- Toothed wheel that turns a robot's elbow and also preloads its bearings.
- Belt: HTD 3M, 9 mm wide, from a 14-tooth pinion 200 mm away with 0.5 N m. The greatest reduction that fits is wanted, as belt give shows up at a plate 379 mm from the axis.
- Datum: the elbow axis, z = 0 on top of the upper bearing. Its inner ring (25 mm bore, 28.8 mm outside) must be pressed down; its outer ring (from 29 mm) stands still, in a boss of 43 mm diameter that ends at z = -0.5.
- The hollow shaft below ends at z = -2 and has a 13 mm bore, with three M3 threads round it at a radius of 9.7 mm.
- The wheel carries a slip ring: body 12.5 mm, flange 25 x 2 mm with three holes for M3 screws at a radius of 9.5 mm.
- Room: a tray with its floor at z = -3, lid at z = 9 and wall at a radius of 30.5 mm.
- Indoor air, 15 to 40 °C; 200 a year.

The tray's wall decides the size. With 60 teeth the belt's back runs at a radius of 29.6 mm, 0.9 mm from the wall; with 61 only 0.5 mm would be left, and with 62 it would touch. That gives 60:14, or 2.1 N m at the elbow.

The wheel is milled from 6061 aluminium plate, with the round HTD grooves cut into its edge. At 9.8 mm wide it holds the 9 mm belt and keeps 1.1 mm to floor and lid.

Such a width would hit the bearing's boss, so the underside is recessed to 45 mm diameter and the rim reaches down round the boss.

A 28 mm face presses on the inner ring alone. A spigot of 24.95 mm centres the wheel in the ring's bore and stops 0.4 mm above the shaft. Three M3 screws into the shaft thus squeeze the bearings instead of closing metal on metal.

Those heads are countersunk, because the slip ring's flange lies on top of them. It sits in a 30 mm pocket, where its own screws stay below the wheel's top.

CAD program (CadQuery, mm):

```python
"""Elbow wheel."""

from math import pi
import cadquery as cq

SCREW_D, SCREW_CLEARANCE, SUNK_HEAD_D = 3, 3.4, 2.24 * 3
PITCH, GROOVE_D, GROOVE_DEPTH, TOOTH_R = 3, 1.9, 1.25, 0.35
ELBOW_TEETH = 60
ELBOW_WHEEL_Z = (-1.9, 7.9)
SEAT_BOSS_D = 43
BEARING_BORE = 25
SHAFT_TOP = -2
SHAFT_BORE = 13
SHOULDER_D = 28


def tip_r(teeth):
    return teeth * PITCH / (2 * pi) - 0.38


def disc(d, z0, z1):
    return cq.Workplane("XY", origin=(0, 0, z0)).circle(d / 2).extrude(z1 - z0)


def toothed(teeth):
    """HTD 3M: round grooves, which flare out over the rounded tips of the teeth."""
    return (
        cq.Sketch()
        .circle(tip_r(teeth))
        .parray(tip_r(teeth) - GROOVE_DEPTH + GROOVE_D / 2, 0, 360, teeth)
        .circle(GROOVE_D / 2, mode="s")
        .reset()
        .vertices()
        .fillet(TOOTH_R)
    )


def joint_wheel(teeth, z0, z1):
    """It stops short of its shaft's end, so that its screws clamp the bearings' inner rings and preload the pair; it also carries the slip ring."""
    return (
        cq.Workplane("XY", origin=(0, 0, z0))
        .placeSketch(toothed(teeth))
        .extrude(z1 - z0)
        .cut(disc(SEAT_BOSS_D + 2, SHAFT_TOP, 1))  # a wide rim reaches down round the bearing's boss
        .union(disc(SHOULDER_D, 0, 1))
        .union(disc(BEARING_BORE - 0.05, SHAFT_TOP + 0.4, 0))
        .cut(disc(30, 3, z1))
        .cut(disc(SHAFT_BORE, SHAFT_TOP, 3))
        .copyWorkplane(cq.Workplane("XY", origin=(0, 0, 3)))
        # wheel screws
        .polarArray(9.7, 90, 360, 3)
        .cskHole(SCREW_CLEARANCE, SUNK_HEAD_D, 90)
        # slip ring's screws
        .polarArray(9.5, 30, 360, 3)
        .hole(SCREW_D)
    )


result = joint_wheel(ELBOW_TEETH, *ELBOW_WHEEL_Z)
```
